The cable of a data jack must not pull on its wires. This piece presses the jacket into a saddle in the jack's wire cap. Datum: the jack's face and underside; mm.

- Saddle: radius 4, lowest point 2.6 up.
- Guides in the cap: two vertical grooves, 13.7 across, 32.95 to 34.85 back.
- Racks: facing each other 10.6 apart, up to 36.45 back; nine teeth at 0.6 pitch, 0.5 deep, the lowest 5.85 up.
- Jackets: 5 to 8.
- Cable pull: 50 N toward the rear.
- Closed and opened by hand, without tools; nothing beyond 37.85 back.
- A thin blade from behind must reach the cap's latch, 13.3 up, over the cable.
- V-0, indoors, 500,000 a year.

It is lowered onto the jacket and must hold at any size, so it ratchets. Two pawls with two barbs each click down the racks in steps of 0.6 and hold gaps from 4 upward.

The plate is 1.7 thick in grooves of 1.9. Its bar and guide legs run in them, and the pawls both hold it down and pass the cable's pull into the cap.

An arch of radius 4 presses on the jacket. It widens toward the rear, so its front edge bites. The arch stands on two posts, and the window between them, 3.6 wide, lets a blade through to the latch.

The plate's own thickness is too little for the pull. The arch bites 6.2 below the bar, so even if the saddle takes half of the 50 N, the posts bend under 25 × 6.2 = 155 N·mm. Two sections 1.4 wide and 1.7 deep would see about 115 MPa, and polycarbonate yields at about 60. The bar hands the same moment on, and the guide legs, which are only 1.05 wide, would see about 153 MPa.

Three things therefore carry the pull:

- The arch and posts reach rearward to 3.4 deep, like the pawls, which brings the posts down to about 29 MPa.
- Each pawl has a ledge on its outer side, below the guide leg, 1.7 deep and reaching 6 from the middle. It bears on the rear wall of the groove, so that the pawls take the pull in place of the legs, at about 40 MPa.
- The bar is 2.5 high. At 1.5 it would twist between posts and pawls at about 45 MPa of shear, where polycarbonate yields at about 35; at 2.5 it sees about 20.

Each pawl is 1.1 thick and hangs about 7.5 from the bar. Clearing the teeth takes 0.45, which strains it by about 2%, acceptable for polycarbonate. Tabs at the pawls' feet reach to the rear and are squeezed together to free it.

Every feature has its draft one way, so V-0 polycarbonate in a plain two-plate mould makes it without slides.

The model, in CadQuery:

```python
"""Clip."""

import math

import cadquery as cq

DRAFT = 0.5
LENGTH = 38.1
REAR, FRONT = 1, -1
RIB_H = 0.25
RAKE = 0.1  # of the barbs' holding faces, so that a load draws them in
CAP_Y = (20.8, LENGTH - RIB_H)
CHAMBER_W = 10.6
SADDLE_R = 4
SADDLE_Z = 2.6
GUIDE_Y, GUIDE_W = (32.95, 34.85), 13.7
TOOTH_PITCH = 0.6
TOOTH_H = 0.5
TOOTH_Z = 5.85
RACK_END = 36.45
CLIP_T, CLIP_BAR, CLIP_GAP = 1.7, (12.8, 15.3), 4
ANVIL_W, ARCH_T, ANVIL_RAKE = 6.4, 1.4, 0.5
CLIP_Y = (sum(GUIDE_Y) - CLIP_T) / 2
GUIDE_LEG_W, GUIDE_LEG_Z = 1.05, 7.2
PAWL_T, PAWL_X, PAWL_Z, TAB_H = 1.1, CHAMBER_W / 2 - 0.05, TOOTH_Z - 0.03, 2
LEDGE_X, LEDGE_GAP = 6, 0.4  # the pawls' ledges, and the gap between them and the guide legs


def across(y, length, width, zs, xs=(0,), way=REAR, radius=0):
    """Rectangles across the jack at y, one about each x, extruded with draft toward its rear or its front."""
    sketch = cq.Sketch().push([(-way * x, sum(zs) / 2) for x in xs]).rect(width, zs[1] - zs[0])
    if radius:
        sketch = sketch.reset().vertices().fillet(radius)
    plane = cq.Plane(origin=(0, y, 0), xDir=(-way, 0, 0), normal=(0, way, 0))
    return cq.Workplane(plane).placeSketch(sketch).extrude(length, taper=DRAFT)


def both(x):
    return -x, x


(bar, top), foot, crown = CLIP_BAR, PAWL_Z - TOOTH_PITCH + 0.1, SADDLE_Z + CLIP_GAP
guide_x, face = GUIDE_W / 2 - 0.15, cq.Plane(origin=(0, CLIP_Y, 0), xDir=(-1, 0, 0), normal=(0, 1, 0))
pawl_l = RACK_END - CLIP_Y  # the arch and its posts are as deep, to stand the cable's pull

# Anvil: an arch on two posts, whose raked front edge bites the jacket. A blade reaches the cap's latch through it
saddle = cq.Solid.makeCone(
    SADDLE_R, SADDLE_R + ANVIL_RAKE, pawl_l, cq.Vector(0, CLIP_Y, crown - SADDLE_R), cq.Vector(0, 1, 0)
)
window = across(RACK_END, pawl_l, ANVIL_W - 2 * ARCH_T, (crown + ARCH_T, bar), way=FRONT, radius=0.5)
anvil = across(CLIP_Y, pawl_l, ANVIL_W, (crown - 1, top)).cut(cq.Workplane(obj=saddle)).cut(window)

# Bar and guide legs
crossbar = across(CLIP_Y, CLIP_T, 2 * guide_x, CLIP_BAR)
legs = across(CLIP_Y, CLIP_T, GUIDE_LEG_W, (GUIDE_LEG_Z, top), both(guide_x - GUIDE_LEG_W / 2))

# Two pawls, each with two barbs, a tab to squeeze, and a ledge that passes the cable's pull to the groove's rear wall
flare = pawl_l * math.tan(math.radians(DRAFT))  # the space between the pawls widens toward the rear
space = across(
    RACK_END,
    pawl_l,
    2 * (PAWL_X - PAWL_T + flare),
    (foot - 1, bar + flare),
    way=FRONT,
    radius=0.3 + flare,
)
pawls = across(CLIP_Y, pawl_l, 2 * PAWL_X, (foot, top)).cut(space)

root = 0.2  # of each barb and ledge, inside its pawl
upper_z = PAWL_Z + TOOTH_PITCH
lower_barb = (
    cq.Workplane(face)
    .polyline([
        (PAWL_X - root, foot),
        (PAWL_X, foot),
        (PAWL_X + TOOTH_H, PAWL_Z + RAKE),
        (PAWL_X - root, PAWL_Z - RAKE * root / TOOTH_H),
    ])
    .close()
    .extrude(pawl_l, taper=DRAFT)
)
upper_barb = (
    cq.Workplane(face)
    .polyline([
        (PAWL_X - root, PAWL_Z - (TOOTH_PITCH + RAKE) * root / TOOTH_H),
        (PAWL_X + TOOTH_H, upper_z + RAKE),
        (PAWL_X - root, upper_z - RAKE * root / TOOTH_H),
    ])
    .close()
    .extrude(pawl_l, taper=DRAFT)
)
barbs = lower_barb.union(upper_barb).mirror("YZ", union=True)
tabs = across(CLIP_Y, CAP_Y[1] - 0.15 - CLIP_Y, PAWL_T, (foot, foot + TAB_H), both(PAWL_X - PAWL_T / 2))
ledge_w, ledge_x = LEDGE_X - PAWL_X + root, (LEDGE_X + PAWL_X - root) / 2
ledges = across(CLIP_Y, CLIP_T, ledge_w, (foot, GUIDE_LEG_Z - LEDGE_GAP), both(ledge_x))

result = anvil.union(crossbar).union(legs).union(pawls).union(barbs).union(tabs).union(ledges)
```
